A motor's steel mounting plate slides sideways on two parallel round bars, to slacken and tighten a belt. Lugs on the plate's back ride on the bars.

- The bars are 34.85 mm in diameter, with their axes 22 mm behind the plate's face and 290 mm apart.
- On each bar, two lug positions are 150 mm apart. One of the four is a special clamping lug, which isn't part of this task.
- Travel is 20 mm, by hand, only at belt changes.
- Each lug carries up to 700 N across the bar, from the motor's weight and the belt's pull.
- The lugs are fixed to the 10 mm plate for good, and all four must line up.
- 3,600 a year, three for each machine.

Slow, rare sliding over 20 mm needs no bush. A plain steel block with a hole will do, and S235 welds well to the plate.

The lug is sawn from flat bar, 50 x 50 mm and 15 mm thick, and drilled. After welding, all lugs are bored in line to 35 mm, because welding would pull finished holes out of line. That leaves 0.15 mm of play on the bar.

A lug drilled to 35 mm at once would leave nothing to bore. So the hole is drilled to only 32 mm before welding, as the program draws it, which leaves 1.5 mm a side. The clamping lug is bored in the same line, so its designer is asked for the same 32 mm hole.

The hole's centre is 22 mm from the welded edge, as the bars demand. Once bored, it leaves 4.5 mm of steel beside the plate, which backs it, and 10.5 mm on the far side.

The thinnest free walls are then 7.5 mm. The motor's weight acts along the plate, so the bar bends one of them. Even if that wall stood out from the plate alone, with 700 N at 22 mm from its root, it would see 700 x 22 / (15 x 7.5² / 6) = 110 N/mm². S235 yields at 235 N/mm². The pressure on the bar is 1.3 N/mm². The size is set by the weld and by boring, not by strength.

The part in FreeCAD (millimetres):

```python
"""Motor lug, with its hole as drilled before welding.

Origin: on the bar's axis, in the middle of the lug's thickness. The bar runs along z, and the welded edge is at x = -22.
BAR_Y, MOTOR_Y and PLATE_Y are places in the machine.
"""

import FreeCAD as App
import Part
from FreeCAD import Vector

BAR_Y = 107
DRILL_D = 32  # bored in line to 35 after welding
MOTOR_Y = -37
MOTOR_H = 112
PLATE_T = 10
LUG_T = 15
LUG_H = 50
PLATE_Y = MOTOR_Y + MOTOR_H + PLATE_T  # the plate's back

lug = Part.makeBox(LUG_H, LUG_H, LUG_T, Vector(PLATE_Y - BAR_Y, -LUG_H / 2, -LUG_T / 2))
hole = Part.makeCylinder(DRILL_D / 2, LUG_T, Vector(0, 0, -LUG_T / 2))

result = lug.cut(hole)
Part.show(result)
```
